At the top of a desktop robot's head, one piece must join the upright frame, the lifting screw's bearings and the motor that drives the screw by a short belt; 1,200 a year. Take x from the frame's middle, y rearward from its front face and z from its top, in mm. The frame has M4 threads at x -38, 0 and 38, y 4. The screw stands at x -17, y -24.5; its 22 mm bearing rises 1.3 out of a housing with four M4 threads at ±12 round the axis, and thrusts with up to 310 N at the motor's peak. A 15 mm pulley hub reaches down to the bearing. The motor hangs at x -17, y 38.5 (36 mm pilot, M4 on a 50 mm square) and must shift 0.5 forward and 1.5 back. A cover bears on the rear at y 70.5, with M3 screws at x ±25, z 3. Other covers leave x ±57 and y down to -50.

Screw and motor axes must stand parallel and the right distance apart, so I put the bearing seat and the motor's slots into one plate, milled from below in one holding. It is 6061-T6, 6 mm thick.

A tongue, 50 mm wide at its tip and 57 mm at its root, reaches forward over the screw. The thrust bends it most at its root, 20.5 mm behind the screw: 310 N x 20.5 mm on a section of 57 x 6 mm is about 19 MPa.

The bearing enters a 22 mm recess, 1 mm deep. As the ring stands 1.3 mm out of its housing, a gap of 0.3 mm remains, and the four screws clamp the ring instead of closing on the housing. An 18 mm hole through the recess clears the pulley's hub and leaves a shoulder for the outer ring only.

The pilot hole and four screw holes of the motor are slots with 2 mm of way, set 0.5 mm to the rear of nominal, to give the shift asked. The rear edge ends at y = 70.5 and carries the cover's two M3 threads.

The model, in FreeCAD:

```python
"""Top plate."""

import math
import FreeCAD as App
import Part
from FreeCAD import Vector

DOWN = Vector(0, 0, -1)
FRONT = Vector(0, -1, 0)
PITCH = {3: 0.5, 4: 0.7, 5: 0.8, 6: 1.0, 8: 1.25}
CLEAR = {3: 3.4, 4: 4.5, 5: 5.5, 6: 6.6, 8: 9.0}
DRILL_POINT = 0.3  # length of a drill's point, in diameters


def drilled(at, along, d, depth):
    return [Part.makeCylinder(d / 2, depth, Vector(*p), along) for p in at]


def tapped(at, along, d, depth):
    """Cutters for blind tapped holes, with the drilling that comes before the tap."""
    r = d / 2
    core = round(d - PITCH[d] + 0.01, 1)
    deep = depth + 3 * PITCH[d]
    tip = deep + DRILL_POINT * core
    corners = [(0, 0), (r, 0), (r, -depth), (core / 2, -depth), (core / 2, -deep), (0, -tip), (0, 0)]
    profile = Part.Face(Part.makePolygon([Vector(u, 0, v) for u, v in corners]))
    cutter = profile.revolve(Vector(0, 0, 0), Vector(0, 0, 1), 360)
    turn = App.Rotation(DOWN, along)
    return [cutter.transformed(App.Placement(Vector(*p), turn).toMatrix()) for p in at]


def outline(corners):
    """A face through corners (u, v, radius), rounded at each corner."""
    arcs = []
    for i, (u, v, radius) in enumerate(corners):
        corner = Vector(u, v, 0)
        back = (Vector(*corners[i - 1][:2], 0) - corner).normalize()
        ahead = (Vector(*corners[(i + 1) % len(corners)][:2], 0) - corner).normalize()
        half = back.getAngle(ahead) / 2
        inward = (back + ahead).normalize()
        start = corner + back * (radius / math.tan(half))
        middle = corner + inward * (radius / math.sin(half) - radius)
        end = corner + ahead * (radius / math.tan(half))
        arcs.append((start, middle, end))
    edges = []
    for i, (start, middle, end) in enumerate(arcs):
        edges.append(Part.Arc(start, middle, end).toShape())
        edges.append(Part.LineSegment(end, arcs[(i + 1) % len(arcs)][0]).toShape())
    return Part.Face(Part.Wire(edges))


def slot(at, travel, width):
    """A face for a slot along y, with so much travel between the centres of its ends."""
    x, y = at
    r, h = width / 2, travel / 2
    right_low, right_high = Vector(x + r, y - h, 0), Vector(x + r, y + h, 0)
    left_low, left_high = Vector(x - r, y - h, 0), Vector(x - r, y + h, 0)
    return Part.Face(Part.Wire([
        Part.LineSegment(right_low, right_high).toShape(),
        Part.Arc(right_high, Vector(x, y + h + r, 0), left_high).toShape(),
        Part.LineSegment(left_high, left_low).toShape(),
        Part.Arc(left_low, Vector(x, y - h - r, 0), right_low).toShape(),
    ]))


def grid(xs, ys, z):
    return [(x, y, z) for x in xs for y in ys]


def pair(offset, middle=0):
    return [middle - offset, middle + offset]


FACE_WALL = 6
TEETH = 20
BELT_PITCH = 3
FEED = TEETH * BELT_PITCH  # mm a turn
Z_SPAN = (186 - FEED) / 2
MOTOR_HOLES = 50
MOTOR_PILOT = 36
PILOT_BORE = MOTOR_PILOT + 0.1
Z_WEB = 8
SCREW_AT = (-17, -24.5)
TOP_PLATE_SCREWS = (-38, 0, 38)
THRUST_D = 22
THRUST_RELIEF = 18
THRUST_PROUD = 1
HOUSING_SCREWS = 12
Z_SLACKEN, Z_TIGHTEN, TOP_PLATE_REAR = 0.5, 1.5, 70.5  # the motor's way from the belt's nominal span: toward the screw, and away from it
Z_TAKE_UP = Z_SLACKEN + Z_TIGHTEN
Z_MOTOR_AT = (SCREW_AT[0], SCREW_AT[1] + Z_SPAN)
Z_MOTOR_SCREWS = grid(pair(MOTOR_HOLES / 2, Z_MOTOR_AT[0]), pair(MOTOR_HOLES / 2, Z_MOTOR_AT[1]), FACE_WALL)
Z_SLOTS = [((x, y + (Z_TIGHTEN - Z_SLACKEN) / 2), width) for (x, y, *_), width in [(Z_MOTOR_AT, PILOT_BORE), *[(p, CLEAR[4]) for p in Z_MOTOR_SCREWS]]]
REAR_SCREW_X = 25
TOP_PLATE_HOLES = {
    "frame": drilled(grid(TOP_PLATE_SCREWS, [Z_WEB / 2], FACE_WALL), DOWN, CLEAR[4], FACE_WALL),
    "housing": drilled(grid(pair(HOUSING_SCREWS, SCREW_AT[0]), pair(HOUSING_SCREWS, SCREW_AT[1]), FACE_WALL), DOWN, CLEAR[4], FACE_WALL),
    "cover": tapped(grid(pair(REAR_SCREW_X), [TOP_PLATE_REAR], FACE_WALL / 2), FRONT, 3, 7),
}


def top_plate_outline():
    return outline([(-42, -47, 6), (8, -47, 6), (8, -4, 6), (45, -4, 3), (45, 12, 3), (32, 20, 6), (32, TOP_PLATE_REAR, 3), (-49, TOP_PLATE_REAR, 9), (-49, -4, 6)])


plate = top_plate_outline().extrude(Vector(0, 0, FACE_WALL))
for at, width in Z_SLOTS:
    plate = plate.cut(slot(at, Z_TAKE_UP, width).extrude(Vector(0, 0, FACE_WALL)))
plate = plate.cut(Part.makeCylinder(THRUST_RELIEF / 2, FACE_WALL, Vector(*SCREW_AT, 0)))
plate = plate.cut(Part.makeCylinder(THRUST_D / 2, THRUST_PROUD, Vector(*SCREW_AT, 0)))
for cutters in TOP_PLATE_HOLES.values():
    for cutter in cutters:
        plate = plate.cut(cutter)

result = plate.removeSplitter()
Part.show(result)
```
